A tube-welding machine tilts its head by a worm inside a closed steel pedestal. This part is the pedestal's front wall, and it holds the worm's front bearing cap. Heights are from the foot.

- It stands on the front edge of a side plate, which turns back by 45 degrees at a height of 647 mm. A slanted wall 12.7 mm thick carries on from there.
- A cover closes the box 88.9 mm from the plate, with M4 screws at 175 and 470 mm.
- The worm's axis is at 520.1 mm, midway between plate and cover, and must line up with a seat in the opposite wall.
- The cap has a 62 mm spigot and four M8 screws on a 60 mm square. A ledge below it has two M6 screws, 30 mm apart, at 463.5 mm.
- The cap must hold the worm against an outward push of 5.9 kN.
- Grease inside, weld spatter outside.
- 240 a year.

The gap between plate and cover is 88.9 mm, which is a stock width of flat bar. I saw the wall from 88.9 x 12.7 mm S235 and weld it in, so only its ends need cutting. The top is mitred at 22.5 degrees, half the turn, and meets the slanted wall without a step.

The cap's thrust pulls on four M8 threads: 5.9 / 4 = 1.5 kN each, which 12.7 mm of thread holds easily. About 7 mm of steel is left between each thread and the 62 mm seat.

Welding would pull a finished seat out of line with the opposite one. So the seat is cut afterwards, right through the wall, with a small lead-in for the spigot. The cover's M4 threads go 10 mm deep into the middle of the bar's edge.

The model, in CadQuery:

```python
"""Near front wall."""

import math
import cadquery as cq


def grid(xs, ys):
    return [(x, y) for x in xs for y in ys]


def corners(x, y):
    return grid((-x, x), (-y, y))


PLATE_10 = 9.53
PLATE_13 = 12.7
PLATE_19 = 19.05
LEAD_IN = 0.5
GROUND_16 = 15.4
FRAME_TOP = 314
DECK = FRAME_TOP + PLATE_10
WORK_Z = 962
PED_H = 707
PED_CHAMFER = 60
PED_W = 88.9
PED_Z = DECK + GROUND_16
COVER_HEIGHTS = (175, 470)
MITRE_ANGLE = 22.5
MITRE = PLATE_13 * math.tan(math.radians(MITRE_ANGLE))
SECTOR_MODULE = 6
SECTOR_TEETH = 59
TILT_PINION_TEETH = 17
WORM_MODULE = 4
WORM_D = 50
WORM_WHEEL_TEETH = 50
WORM_CENTRES = (WORM_D + WORM_MODULE * WORM_WHEEL_TEETH) / 2
TILT_PINION_Z = WORK_Z - SECTOR_MODULE * (SECTOR_TEETH + TILT_PINION_TEETH) / 2
WORM_Z = TILT_PINION_Z + WORM_CENTRES
CAP_H = 94
CAP_SPIGOT = 62
CAP_SCREWS = corners(30, 30)
LEDGE_SCREWS = (-15, 15)

FRONT_COVER_SCREWS = grid((PLATE_13 / 2,), COVER_HEIGHTS)
WORM_HEIGHT = WORM_Z - PED_Z
LEDGE_HEIGHT = WORM_HEIGHT - CAP_H / 2 - PLATE_19 / 2

wall = (
    cq.Workplane("XY")
    .polyline([(0, 0), (PLATE_13, 0), (PLATE_13, PED_H - PED_CHAMFER - MITRE), (0, PED_H - PED_CHAMFER)])
    .close()
    .extrude(PED_W)
)

# A seat with a lead-in at its mouth.
wall = wall.faces("<X").workplane(origin=(0, WORM_HEIGHT, PED_W / 2)).hole(CAP_SPIGOT)
wall = wall.faces("<X").edges("%CIRCLE").chamfer(LEAD_IN)

wall = (
    wall.faces("<X")
    .workplane(origin=(0, WORM_HEIGHT, PED_W / 2))
    .pushPoints(CAP_SCREWS)
    .hole(8)
    .faces("<X")
    .workplane(origin=(0, LEDGE_HEIGHT, PED_W / 2))
    .pushPoints([(0, u) for u in LEDGE_SCREWS])
    .hole(6)
    .faces(">Z")
    .workplane(origin=(0, 0, PED_W))
    .pushPoints(FRONT_COVER_SCREWS)
    .hole(4, 10)
)

result = wall
```
